Two of these discs turn the output of a robot joint reducer. Each orbits inside a fixed ring of 40 pins and must creep back by one lobe for each orbit, so it has one lobe fewer than there are pins.

All sizes are from the reducer's axis. Pins: 3.995 diameter, centres at radius 52.0. Two cranks, 27.5 either side of centre, move the disc on a throw of 0.9; their needle sets are 26 outside and 8.6 wide. Both discs share 18 mm between bearing faces, run with opposite throws, and should be one and the same piece. Two posts of the output pass through, from radius 20 to 38, 84 degrees wide, square to the crank line, with 8 mm corners. A 16 mm shaft turns in the middle.

Load: 417 N m a disc at worst. At rated torque the busiest pin sees an estimated 850 N. Play at the lobes must be nearly nil, in grease. Yearly need: 10,000.

850 N on a pin of 2 mm radius, over some 8.5 mm of contact, presses with about 1,350 MPa. That asks for a hard skin on a tough core: 16MnCr5, forged, milled, carburised to 60 HRC, then ground on faces, bores and lobes. The needles run straight in the 26 mm bores.

Two discs of 8.9 leave 0.2 mm in the 18. With 39 lobes, a root faces one crank and a tip the other, so the second disc is the first turned half round. A 3 mm hole shows which way it lies.

The profile is shifted in by 0.042 and offset out by 0.030. Tips run 0.012 free and the flanks almost touch. Roots of R1.6 stay clear of the pins and let the wheel run out.

Windows 1.5 mm larger than the posts keep 0.6 after the throw, and leave a rim of 9.4 mm. The 23 mm centre hole clears the shaft by 2.6. Four 5.5 mm holes clamp the disc for lobe cutting and later pass grease.

CAD program (CadQuery, mm):

```python
"""Cycloid disc."""

from math import asin, cos, degrees, hypot, radians, sin
import cadquery as cq

EDGE = 0.3
POST_INNER_R = 20
POST_OUTER_R = 38
POST_HALF_ANGLE = 42
POST_CORNER = 8
PINS = 40
LOBES = PINS - 1
PIN_CIRCLE = 104
GROOVE_D = 4
PIN_PLAY = 0.005  # of the middle grade in its groove
PIN_D = GROOVE_D - PIN_PLAY
SEATED_R = (PIN_CIRCLE + PIN_PLAY) / 2  # the pins lie on the bottoms of their grooves, and the lobes are made to meet them there
THROW = 0.9
DISC_T = 8.9
PROFILE_SHIFT = 0.042  # radial shift and even offset: with the middle grade of pin, 0.012 free at the tips and 0.001 at the flanks
PROFILE_OFFSET = 0.03
LOBE_PITCH = 360 / LOBES
INFLECTION = LOBE_PITCH / 8  # below it a flank runs straight into the root
ROOT_R = 1.6  # the roots lie clear of the pins, and the grinding wheel runs out in them
WINDOW_GAP = THROW + 0.6
DISC_CENTRE_HOLE = 23
CLAMP_HOLE = 5.5  # holds the disc while its lobes are cut, and lets grease through
CLAMP_R = 41.5
CLAMP_ANGLE = 30
INDEX_HOLE = 3  # marks the end that has a root on the crank line: toward crank 1 on the front disc, toward crank 2 on the rear one
INDEX_ANGLE = 45
CRANK_R = 27.5
ECCENTRIC_D = 20
NEEDLE_D = 3  # in grades of 0.001, chosen to each bore and eccentric for no play
DISC_BORE = ECCENTRIC_D + 2 * NEEDLE_D


def polar(r, angle):
    return r * cos(radians(angle)), r * sin(radians(angle))


CRANK_PLACES = [(CRANK_R, 0), (-CRANK_R, 0)]
CLAMP_PLACES = [polar(CLAMP_R, row + side * CLAMP_ANGLE) for row in (0, 180) for side in (-1, 1)]
INDEX_PLACE = polar(CLAMP_R, INDEX_ANGLE)


def turned(point, angle):
    """A point turned round the origin."""
    x, y = point
    c, s = polar(1, angle)
    return x * c - y * s, x * s + y * c


def lobe_point(angle, stand_off=0):
    """A point of the relieved cycloid, or of a curve that stands off it; a root lies on +X."""
    t, r = radians(angle), SEATED_R - PROFILE_SHIFT
    x, y = r * cos(t) - THROW * cos(PINS * t), r * sin(t) - THROW * sin(PINS * t)
    nx, ny = r * cos(t) - THROW * PINS * cos(PINS * t), r * sin(t) - THROW * PINS * sin(PINS * t)
    inward = (PIN_D / 2 - PROFILE_OFFSET - stand_off) / hypot(nx, ny)
    return x - nx * inward, y - ny * inward


def root_arc():
    """The centre of the root on +X, and where its arc meets the straight foot of a flank."""
    point = cq.Vector(*lobe_point(INFLECTION))
    normal = cq.Vector(*lobe_point(INFLECTION, 1)) - point
    centre = cq.Vector((point.dot(normal) + ROOT_R) / normal.x, 0)
    return centre, centre - normal * ROOT_R


def cycloid():
    """The closed outline of the disc."""
    centre, foot = root_arc()
    other_foot = (foot.x, -foot.y)
    crown = [lobe_point(INFLECTION + (LOBE_PITCH - 2 * INFLECTION) * k / 24) for k in range(25)]
    outline = cq.Workplane("XY").moveTo(*other_foot)
    for k in range(LOBES):
        angle = k * LOBE_PITCH
        points = [turned(p, angle) for p in crown]
        outline = (
            outline
            .threePointArc(turned((centre.x - ROOT_R, 0), angle), turned((foot.x, foot.y), angle))
            .lineTo(*points[0])
            .spline(points[1:], includeCurrent=True)
            .lineTo(*turned(other_foot, angle + LOBE_PITCH))
        )
    return outline.close()


def window():
    """The window round the post on +Y, clear of it by WINDOW_GAP on all sides."""
    inner_r, outer_r = POST_INNER_R - WINDOW_GAP, POST_OUTER_R + WINDOW_GAP
    inner_half = POST_HALF_ANGLE + degrees(asin(WINDOW_GAP / inner_r))
    outer_half = POST_HALF_ANGLE + degrees(asin(WINDOW_GAP / outer_r))
    return (
        cq.Workplane("XY")
        .moveTo(*polar(inner_r, 90 - inner_half))
        .lineTo(*polar(outer_r, 90 - outer_half))
        .threePointArc((0, outer_r), polar(outer_r, 90 + outer_half))
        .lineTo(*polar(inner_r, 90 + inner_half))
        .threePointArc((0, inner_r), polar(inner_r, 90 - inner_half))
        .close()
        .extrude(DISC_T)
        .edges("|Z")
        .fillet(POST_CORNER + WINDOW_GAP)
    )


disc = cycloid().extrude(DISC_T)  # flanks and tips are ground after hardening, true to the crank bores
disc = disc.cut(window()).cut(window().rotate((0, 0, 0), (0, 0, 1), 180))
disc = (
    disc.faces(">Z").workplane(origin=(0, 0, 0))
    .hole(DISC_CENTRE_HOLE)
    .pushPoints(CRANK_PLACES).hole(DISC_BORE)
    .pushPoints(CLAMP_PLACES).hole(CLAMP_HOLE)
    .pushPoints([INDEX_PLACE]).hole(INDEX_HOLE)
)

result = (
    disc.edges("%CIRCLE")
    .filter(lambda e: abs(e.radius() - DISC_BORE / 2) < 0.01)
    .chamfer(EDGE)
)
```
